A push key for a toy's remote control, four per remote, so 800,000 a year. It passes a finger's press from the face to a switch on the board. Heights are along the key's axis from the case seam.

The hole in the face is 8.4 mm across at its lower end and opens slightly upward. It runs through a collar, 10.8 across, whose underside is at z 7.4. The face around the hole is at about z 10.7 for two of the keys and z 10 for the others, and one key must serve all four places. The switch's plunger is 2.4 mm across with its top at z -1.2. It moves 0.25 mm at 1.6 N. The key must stay proud of the face when pressed, must not fall out, and must never hold the switch down by itself.

The switch lies about 12 mm below the fingertip, so the key is a small cup with a long stem. A solid plug of that size would sink and cool slowly in the mould. ABS is stiff enough: 1.6 N on the 1.8 mm foot is only 0.6 MPa.

The cap is 8 mm across, which leaves 0.2 mm a side in the hole. Its top is at z 11.3. Over the higher face it stands 0.6 mm proud, and still 0.3 when pressed. The top edge is rounded by 0.4 mm.

A flange 9.4 mm across and 1 mm thick catches under the collar. It starts at z 7.1, so it has 0.3 mm of play, and the key rests on the plunger without being squeezed between collar and switch. The cup's wall is about 1 mm and its roof 1.1. The stem tapers from 2.2 mm to 1.8 at the foot, which lets it leave the mould straight.

CAD program (CadQuery, mm):

```python
"""Large key."""

import cadquery as cq

SWITCH_H = 3.8
KEY_PLAY = 0.3
LARGE_KEY_D = 8
LARGE_KEY_TOP = 11.3
KEY_SEAT = 7.4
RADIO_Z = -5

d = LARGE_KEY_D
top = LARGE_KEY_TOP
seat = KEY_SEAT
foot = RADIO_Z + SWITCH_H

r, seat = d / 2, seat - KEY_PLAY
result = (
    cq.Workplane("XZ")
    .polyline([(0, top), (r - 0.1, top), (r, seat), (r + 0.7, seat), (r + 0.7, seat - 1), (r - 0.95, seat - 1),
               (r - 1.05, top - 1.1), (1.1, top - 1.1), (0.9, foot), (0, foot)])
    .close()
    .revolve(360, (0, 0), (0, 1))
    .edges(">Z")
    .fillet(0.4)
)
```
